We need the outer and end walls of the box round a sprung drive wheel on a small floor robot. Datum: floor level on the robot's centre line, at the box's mid-length; x outboard, y forward, z up.

The wheel is 150 mm across and 44 wide, centred at x = 140, y = -8, z = 75. It moves 12 down and 15 up, and is fitted from below. A 2 mm steel roof with an inner wall, 180 long, closes the box; its top is at z = 192 and its wall at x = 80 to 82. Two steel feet, 86 long and centred at x = 128.5, stand on the floor plate at z = 117 and carry the end walls. The plate's notch is 185 long. The body's skin begins at x = 178.8.

The deck puts 360 N on the roof; the wheel, on its upper stops, lifts the roof with 440 N, and it pushes 62 N fore or aft. Mop water splashes in. Build 600 a year, half for each side of the robot.

The wheel sits 8 mm off the middle, toward the rear on both sides of the robot. I make the walls symmetrical, so one piece, turned round, serves right and left.

It is a U of 2 mm S235, laser cut and folded twice. Outside it is 184 mm long, which leaves 0.5 mm at each end of the notch. The tyre has 13 mm to the outer wall and 7 mm to the nearer end wall. Below, the box is open for the wheel.

The end walls stop at x = 81, halfway across the inner wall's edge, which leaves a corner for the weld bead. Even if one end wall took all 440 N, it would see 440/(96 x 2) = 2.3 MPa. The lower edge is at z = 45, and at z = 40 inboard of x = 115. Two 3.4 mm holes in each end wall hang the welded box for powder coating.

The part in CadQuery (millimetres):

```python
"""Drive housing. Outer wall and two end walls, which lap half the inner wall's edge for the weld. It is open below, and one piece serves both sides."""

import cadquery as cq

BODY_W = 360
HEAVY = 2
HALF_W = BODY_W / 2
CLEAR = {3: 3.4, 4: 4.5, 5: 5.5, 6: 6.6}  # clearance holes
HOUSING_L = 184
HOUSING_IN = 80
HOUSING_OUT = 177
HOUSING_LOW = 45
HOUSING_TOP = 192
HOUSING_LIP, HOOK_HOLES = (115, 40), [(90, 56), (108, 56)]  # (x, z) in the end walls; it hangs by these holes for coating

half, inner, (lip_x, lip_z) = HOUSING_L / 2, HOUSING_IN + HEAVY / 2, HOUSING_LIP
length, height = HOUSING_OUT - inner, HOUSING_TOP - lip_z

inside = (
    cq.Workplane("XY", origin=(inner, 0, lip_z))
    .box(length - HEAVY, HOUSING_L - 2 * HEAVY, height, centered=(False, True, False))
    .edges("|Z and >X")
    .fillet(HEAVY)
)
walls = (
    cq.Workplane("XY", origin=(inner, 0, lip_z))
    .box(length, HOUSING_L, height, centered=(False, True, False))
    .edges("|Z and >X")
    .fillet(2 * HEAVY)
    .cut(inside)
)

below = (
    cq.Workplane("XZ")
    .moveTo(lip_x, 0)
    .rect(HALF_W, HOUSING_LOW, centered=False)
    .extrude(half, both=True)
)
hooks = (
    cq.Workplane("XZ")
    .pushPoints(HOOK_HOLES)
    .circle(CLEAR[3] / 2)
    .extrude(half, both=True)
)

result = walls.cut(below).cut(hooks)
```
